- Carries the top pivot of an upright governor spindle in a musical box. The steel pivot is 0.7 mm thick, domed at its end, and turns at about 2,300 rpm.
- Datum: the spindle's axis, at the level of a flat brass seat on the motor's frame. The seat runs from 19.9 to 31.9 mm to the right, and from 2.5 mm in front to 10 mm behind.
- A vane on the spindle sweeps a 36 mm circle, up to 1.5 mm below that level.
- The pivot pushes up, at worst with 1.3 N, on a jewel 4 mm across and 0.8 mm thick.
- There is 7.5 mm of height above the seat.
- At first assembly the bearing is moved until the spindle runs free. After any repair it must return to exactly that place.
- 100 a year.

The seat has to stay outside the vane's circle, so the bearing sits on an arm that reaches about 20 mm over the vane. As seat and bearing are level, a flat piece of 1.5 mm brass does it, cut by laser with no bend to vary. The arm is 6 mm wide; 1.3 N at 20 mm gives only 12 MPa (26 / 2.25).

The pivot hole is 0.75 mm, right through, and the jewel is cemented over it to take the thrust. The hole is half as wide as the sheet is thick, and a laser would leave it rough and tapered, so it is drilled and broached.

Adjustment and return are kept apart. Two M2 screws in 2.4 mm holes let the cock be shifted. Once the spindle runs free, two holes are reamed through cock and seat together, and 2 mm steady pins are pressed into the cock's 1.98 mm holes. The seat's holes are then eased until the pins just slide in them, so that the cock can be lifted off and put back. Screws and pins stand on opposite corners of a 6 mm square, so the pins are 8.5 mm apart on a small foot.

The part in CadQuery (millimetres):

```python
"""Upper cock. Flat, with the spindle's axis at its origin and its underside on z = 0; it comes down on the frame's seat."""

from math import cos, radians, sin
import cadquery as cq

KEY_X = 8
SHEET, BEND_R = 1.5, 1.5
BACK_PLATE_Y = 41.5
PLAY = 0.05
MODULE = 0.5
BARREL_TEETH = 80
LEAVES = 10
SECOND_TEETH = 64
THIRD_LEAVES = 8
WORM_TEETH = 36
WORM_STARTS = 2
WORM_MODULE = 0.7
WORM_HELIX = 30
WORM_WHEEL_R = WORM_MODULE * WORM_TEETH / 2 / cos(radians(WORM_HELIX))
WORM_PITCH_D = WORM_MODULE * WORM_STARTS / sin(radians(WORM_HELIX))
SECOND_ANGLE = 66
SECOND_X = KEY_X + MODULE * (BARREL_TEETH + LEAVES) / 2 * cos(radians(SECOND_ANGLE))
THIRD_X = SECOND_X + MODULE * (SECOND_TEETH + THIRD_LEAVES) / 2
WORM_X, WORM_Y = THIRD_X + WORM_WHEEL_R + WORM_PITCH_D / 2, 30
COCK_W = 12
COCK_FOOT = 15.5
COCK_ARM = 6
COCK_PITCH = 6
COCK_MIDDLE = 9.5
STEADY_D = 2
WORM_PIVOT = 0.7
UPPER_COCK_X = 77

KNEE = BEND_R + SHEET
M2_CLEAR = 2.4
STEADY_TIGHT = STEADY_D - 0.02
COCK_SCREWS, COCK_PINS = ([(way * s * COCK_PITCH / 2, COCK_MIDDLE + s * COCK_PITCH / 2) for s in (-1, 1)] for way in (1, -1))  # across the foot, and forward from a line 13 behind the spindle's axis
WORM_REACH = BACK_PLATE_Y - WORM_Y
UPPER_SCREWS, UPPER_PINS = ([(UPPER_COCK_X - WORM_X + x, WORM_REACH + SHEET - y) for x, y in holes] for holes in (COCK_SCREWS, COCK_PINS))

left, right = (UPPER_COCK_X - WORM_X + s * COCK_W / 2 for s in (-1, 1))
near, far, arm = WORM_REACH + SHEET - COCK_FOOT, WORM_REACH + SHEET - KNEE, COCK_ARM / 2
cock = (
    cq.Workplane("XY")
    .polyline([(-arm, -arm), (right, near), (right, far), (left, far), (left - arm, arm), (-arm, arm)])
    .close()
    .extrude(SHEET)
    .edges("|Z and (<X or >X or >Y)")
    .fillet(2)
    .edges(cq.selectors.NearestToPointSelector((left - arm, arm, SHEET / 2)))
    .fillet(3)
    .faces(">Z")
    .workplane(origin=(0, 0, 0))
    .hole(WORM_PIVOT + PLAY)
    .pushPoints(UPPER_SCREWS)
    .hole(M2_CLEAR)
    .pushPoints(UPPER_PINS)
    .hole(STEADY_TIGHT)
)

result = cock
```
